Job: the single fin under a toy shark's tail, fixed for good to one hollow ABS segment. It is there for looks, but children will push it sideways, so allow for 20 N at Z = 15.

Datum: X aft from the segment's front hinge, Z up from the toy's belly, on the centre plane. The segment's underside rises from Z = 21.3 at X = 4.5 to Z = 22.9 at X = 21.5. At X = 13.5 a slot, 7.1 mm long and 2.3 mm wide, goes up through the floor. A foam block lies inside on that floor, at Z = 25.6, and must not be lifted. The neighbouring segments swing, so stay between X = 6 and X = 26. The toy stands on its belly at Z = 0; keep the fin above Z = 5.

It lives in pool water. Quantity: 200,000 a year.

Sideways bending at the root is the only real load. The fin is injection-moulded ABS, which cements to the segment.

A tenon, 7 x 2.2 mm, enters the slot with 0.05 mm a side. It rises 2.2 mm above the skin to about Z = 24.3, so it stays 1.3 mm below the foam. The 20 N acts about 7.1 mm below the skin: 20 x 7.1 = 142 N mm. Over the tenon's 7 x 2.2² / 6 = 5.6 mm³ that gives 25 MPa, below the yield of ABS even without help from the cemented root face. That face follows the rising underside with a 0.05 mm gap.

The blade is solid, about 3 mm thick at the root and thinner towards a rounded tip at Z = 11.8. It runs from about X = 6.5 to X = 20, clear of the swinging neighbours. The gate sits on the end of the tenon, where it is hidden after assembly.

The part in build123d (millimetres):

```python
"""Anal fin."""

import math
from itertools import pairwise
from build123d import *

SIDES = (1, -1)  # right, left
BODY = [
    (0, 21, 6, 10, 26.5, 2.2, 2.8),
    (10, 21.5, 2.5, 10, 27.5, 2.2, 2.9),
    (20, 22, 1, 9.5, 31, 2.3, 3.0),
    (40, 24, 0, 9.5, 38, 2.4, 3.1),
    (65, 26.5, 0, 9.5, 45.5, 2.4, 3.0),
    (90, 26.3, 1.5, 10.5, 52, 2.3, 2.7),
    (115, 23.7, 5.5, 13.5, 55.3, 2.2, 2.3),
    (135, 21, 10, 18.5, 55.7, 2.1, 2.1),
    (165, 17.7, 15, 25, 52.3, 2.1, 2.0),
    (190, 15, 18, 27.5, 47.3, 2.1, 2.0),
    (210, 12.5, 20.5, 29, 43.5, 2.1, 2.0),
    (235, 9.3, 23, 30, 40.5, 2.1, 2.1),
    (250, 7.4, 24.3, 30, 38.8, 2.1, 2.1),
    (275, 4.5, 25.5, 30, 35.5, 2.1, 2.1),
]
SNOUT_X, SNOUT_L = 0.5, 15
ANAL = [(11.8, 226.4, 228.2, 0.4), (12.5, 224.6, 229, 0.8), (15, 221.8, 230, 1.1), (19, 219.4, 231.2, 1.4), (24, 219, 232.4, 1.6)]
ANAL_X = 226
TENON_L, TENON_T = 7, 2.2
HINGE_X = [137, 171, 192.5, 212.5, 239, 252, 265]


def slope(degrees):
    return math.tan(math.radians(degrees))


def curve(rows):
    """A smooth function of the first column that passes through the other columns and never overshoots them."""
    rates = [[(v - u) / (b[0] - a[0]) for u, v in zip(a[1:], b[1:])] for a, b in pairwise(rows)]
    ways = [rates[0], *([2 * p * q / (p + q) if p * q > 0 else 0 for p, q in zip(a, b)] for a, b in pairwise(rates)), rates[-1]]

    def at(x):
        k = sum(x > row[0] for row in rows[1:-1])
        h = rows[k + 1][0] - rows[k][0]
        t = (x - rows[k][0]) / h
        return [(1 + 2 * t) * (1 - t) ** 2 * a + t * (1 - t) ** 2 * h * p + t * t * (3 - 2 * t) * b + t * t * (t - 1) * h * q
                for a, b, p, q in zip(rows[k][1:], rows[k + 1][1:], ways[k], ways[k + 1])]

    return at


def stations(start, end, count, sizes):
    """Places from start to end at even steps along the outline that sizes(x) gives."""
    fine = [start + (end - start) * (1 - math.cos(math.pi * k / 400)) / 2 for k in range(401)]
    run = [0]
    for a, b in pairwise(fine):
        run.append(run[-1] + math.hypot(b - a, max(abs(v - u) for u, v in zip(sizes(a), sizes(b)))))
    along = curve(list(zip(run, fine)))
    return [along(run[-1] * k / (count - 1))[0] for k in range(count)]


def blunt(x, start, length):
    """How much of its full size a round nose has reached at x."""
    return (1 - max(1 - (x - start) / length, 0) ** 2.2) ** (1 / 2.2)


def arch(x, y, half, base, high, full):
    """Half an oval across X, over its base line or under it, leaning in from the base for draft."""
    lean, step, points = slope(1.5) * abs(high), math.pi / 12, []
    for k in range(13):
        c, s = math.cos(k * step), abs(math.sin(k * step))
        r = (abs(c) ** full + s**full) ** (-1 / full)
        points.append(Vector(x, y + (half - lean * r * s) * r * c, base + high * r * s))
    return Edge.make_spline(points, [Vector(0, -lean, way * high) * step for way in SIDES], parameters=list(range(13)), scale=False)


body_line = curve(BODY)


def girth(x, wall=0):
    """The body at x, so far under its skin: half width, belly, widest line, back, fullness above and below."""
    half, low, mid, top, above, below = body_line(x)
    inset = [wall * math.hypot(1, b - a) for a, b in zip(body_line(x - 0.5), body_line(x + 0.5))]
    nose = blunt(x, SNOUT_X + wall, SNOUT_L - wall)
    return (half - inset[0]) * nose, mid + (low + inset[1] - mid) * nose, mid, mid + (top - inset[3] - mid) * nose, above, below


def skin_z(x, y, side, wall=0):
    """Height of the back (side 1) or of the belly (side -1) at x, y."""
    half, low, mid, top, above, below = girth(x, wall)
    z, full = (top, above) if side > 0 else (low, below)
    return mid + (z - mid) * (1 - abs(y / half) ** full) ** (1 / full)


def upright_fin(rows, count, wall=0, top=None, full=2.2):
    """A fin on the centre plane; with a wall, the room inside it up to top."""
    line, sections = curve(rows), []
    upright = Plane(origin=(0, 0, 0), x_dir=(0, 0, 1), z_dir=(0, 1, 0))
    for z in stations(rows[0][0] - wall / 2, top or rows[-1][0], count, line):
        lead, trail, thick = (size + way * wall * math.hypot(1, b - a) for size, way, a, b in zip(line(z), (1, -1, -1), line(z - 0.5), line(z + 0.5)))
        sections.append(upright * Wire([arch(z, (lead + trail) / 2, (trail - lead) / 2, 0, side * thick, full) for side in SIDES]))
    return Solid.make_loft(sections)


def block(x, y, z):
    """A box between two values of each of x, y and z."""
    return Solid.make_box(*(abs(b - a) for a, b in (x, y, z)), Plane((min(x), min(y), min(z))))


def around(middle, size):
    return middle - size / 2, middle + size / 2


def on_hinge(part, k):
    with BuildPart() as piece:
        with Locations((-HINGE_X[k], 0, 0)):
            add(part)
    return piece.part


def anal_tenon(play=0):
    z = skin_z(ANAL_X, 0, -1)
    return block(around(ANAL_X, TENON_L + 2 * play), around(0, TENON_T + 2 * play), (z - 1, z + 2.2 + 40 * play))


with BuildPart() as fin:
    add(upright_fin(ANAL, 12))
    with BuildSketch(Plane.XZ):
        Polygon(*[(x, skin_z(x, 0, -1) - 0.05) for x in (217, ANAL_X, 234)], (234, 30), (217, 30), align=None)
    extrude(amount=5, both=True, mode=Mode.SUBTRACT)
    add(anal_tenon())

result = on_hinge(fin.part, 3)
```
